Children must not get at the two coin cells in the back of a handheld game, yet a parent with a screwdriver must, and the screw may not come loose. The door closes a bay 50.4 mm wide and 1.4 mm deep that runs from y=−2.5 to the case's edge, where a 35° bevel starts at y=42.5 (y from the middle of the back, z inward); it slides 3 mm toward that edge to open. Inside, the floor beyond y=−2.5 has its upper face at z=1.4 and the bay's roof at z=2.6, with 5.4 mm slots for holding features at x=±20, open up to y=1.9 and again from y=34.8 to 39.2, and an 8.2 mm slot at x=0 from y=24.9 to 36.1; a dimple 7 mm wide and 0.5 mm deep lies in the roof's underside from y=41.0 to 42.8; cells at (±12, 13) rest on the door at z=1.2 and push with 1.5 N each; a brass M2 insert faces it at (0, 29), z=5, for an M2×6 screw with a 2.4 mm thread, a 1.5 mm neck and a 4.5×1.2 mm head. 100,000 a year, from moulds without side cores.

Sliding lets one screw do the locking, because tabs hold the rest. Two tabs lie on the floor and two hooks on the bay's roof. They overlap by 2.6 and 2.4 mm, so the 3 mm slide frees both. The door is a 1.2 mm ABS moulding; windows in the plate below the hooks let the mould form their undersides in a straight pull.

A tongue 6 mm wide and about 9 mm long holds the door while the screw is out. Its 0.6 mm bump has 0.2 mm of free height, so it bends by 0.4 mm, about 8.5 mm from the root: a strain of 1.5·1.2·0.4/8.5² = 1.0%, which ABS stands.

The screw sits in a cup, its head 0.2 mm below the surface. It clamps a tube against the insert, so the plate isn't bent. A 1 mm web with a 1.7 mm hole lets the neck turn but stops the 2 mm thread, which draws back wholly into the tube. Five grip grooves lie over the cells, so the thumb that slides the door also holds them down.

The model, in CadQuery:

```python
"""Battery door."""

from math import radians, tan
import cadquery as cq

WIDTH = 93
BAND_Z = 3.7
BEVEL = 35
BEVEL_STEP = 1.4
DRAFT = 1
CHANNEL_DEPTH = 0.3
FLOOR = 1.4
PLAY = 0.2  # a side, round what slides or is laid in
CLEAR_D = 2.3
DOOR_SCREW = (0, 29)
LOCK_Z, LOCK_WEB, LOCK_HOLE, LOCK_BORE, LOCK_CUP_D = 1.4, 1, 1.7, 5, 7.4  # LOCK_Z: the head's seat
INSERT_Z = 5
CELL_Y = 13
BAY_WALL = 1.2
DOOR_W = 50
DOOR_Y = -2.5
DOOR_T = 1.2
DOOR_LAND = 0.6
TAB_X, TAB_W, TAB_T, TAB_LAP, TAB_LEAD, HOOK_Y = 20, 5, 1.2, 2.6, 0.4, 35
CATCH_Y, CATCH_W, CATCH_SLIT, BUMP_H, BUMP_RAMP = 33.5, 6, 1, 0.6, 30  # the tongue bends by 0.4, and frees the door at about 7 N
GRIPS, GRIP_PITCH, GRIP_L = 5, 2, 16
BAY_TOP = FLOOR + BAY_WALL
DOOR_EDGE, DOOR_END = (WIDTH / 2 - BEVEL_STEP - (BAND_Z - z) * tan(radians(BEVEL)) for z in (0, DOOR_T - DOOR_LAND))
BUMP_L = BUMP_H + PLAY + BUMP_H / tan(radians(BUMP_RAMP))


door = (
    cq.Workplane("YZ")
    .polyline([(DOOR_Y, 0), (DOOR_EDGE, 0), (DOOR_END, DOOR_T - DOOR_LAND), (DOOR_END, DOOR_T), (DOOR_Y, DOOR_T)])
    .close()
    .extrude(DOOR_W / 2, both=True)
)

# Two tabs lie on the floor, two hooks on the roof of the bay
for y, z in ((DOOR_Y, FLOOR), (HOOK_Y, BAY_TOP)):
    for x in (TAB_X, -TAB_X):
        tab = (
            cq.Workplane("YZ", origin=(x, 0, 0))
            .polyline([(y, DOOR_T), (y + TAB_T, DOOR_T), (y + TAB_T, z + TAB_T), (y - TAB_LAP, z + TAB_T),
                       (y - TAB_LAP, z + TAB_LEAD), (y - TAB_LAP + 2 * TAB_LEAD, z), (y, z)])
            .close()
            .extrude(TAB_W / 2, both=True)
        )
        door = door.union(tab)
windows = (  # through which the mould forms the hooks
    cq.Workplane("XY")
    .pushPoints([(TAB_X, HOOK_Y - TAB_LAP / 2), (-TAB_X, HOOK_Y - TAB_LAP / 2)])
    .rect(TAB_W, TAB_LAP)
    .extrude(DOOR_T)
)
door = door.cut(windows)

# The catch: a tongue between two slits, whose bump clicks in behind the rim of the bay
slit_x = (CATCH_W + CATCH_SLIT) / 2
slits = (
    cq.Workplane("XY")
    .pushPoints([(-slit_x, DOOR_END), (slit_x, DOOR_END)])
    .slot2D(2 * (DOOR_END - CATCH_Y), CATCH_SLIT, 90)
    .extrude(DOOR_T)
)
bump = (
    cq.Workplane("YZ", origin=(0, DOOR_END, DOOR_T))
    .polyline([(0, 0), (-BUMP_H, BUMP_H), (-BUMP_H - PLAY, BUMP_H), (-BUMP_L, 0)])
    .close()
    .extrude(CATCH_W / 2, both=True)
)
door = door.cut(slits).union(bump)

# A screw keeps children from the cells: it clamps this tube to the insert, and its thread can't pass the web
cup = (
    cq.Workplane("XY", origin=(*DOOR_SCREW, DOOR_T))
    .circle(LOCK_CUP_D / 2)
    .extrude(LOCK_Z + LOCK_WEB - DOOR_T, taper=DRAFT)
)
tube = (
    cq.Workplane("XY", origin=(*DOOR_SCREW, DOOR_T))
    .circle(LOCK_BORE / 2)
    .extrude(INSERT_Z - DOOR_T, taper=DRAFT)
)
head_bore = (
    cq.Workplane("XY", origin=(*DOOR_SCREW, 0))
    .circle(LOCK_BORE / 2)
    .extrude(LOCK_Z, taper=DRAFT)
)
thread_bore = (  # downwards from the top of the tube
    cq.Workplane("YX", origin=(*DOOR_SCREW, INSERT_Z))
    .circle((CLEAR_D + PLAY) / 2)
    .extrude(INSERT_Z - LOCK_Z - LOCK_WEB, taper=DRAFT)
)
web_hole = cq.Workplane("XY", origin=(*DOOR_SCREW, 0)).circle(LOCK_HOLE / 2).extrude(INSERT_Z)
door = door.union(cup).union(tube).cut(head_bore).cut(thread_bore).cut(web_hole)

grip = (  # thumb grip, over the cells so that the thumb holds them down
    cq.Workplane("XY", origin=(0, CELL_Y, 0))
    .rarray(1, GRIP_PITCH, 1, GRIPS)
    .slot2D(GRIP_L, GRIP_PITCH / 2)
    .extrude(CHANNEL_DEPTH)
)
door = door.cut(grip)

result = door
```
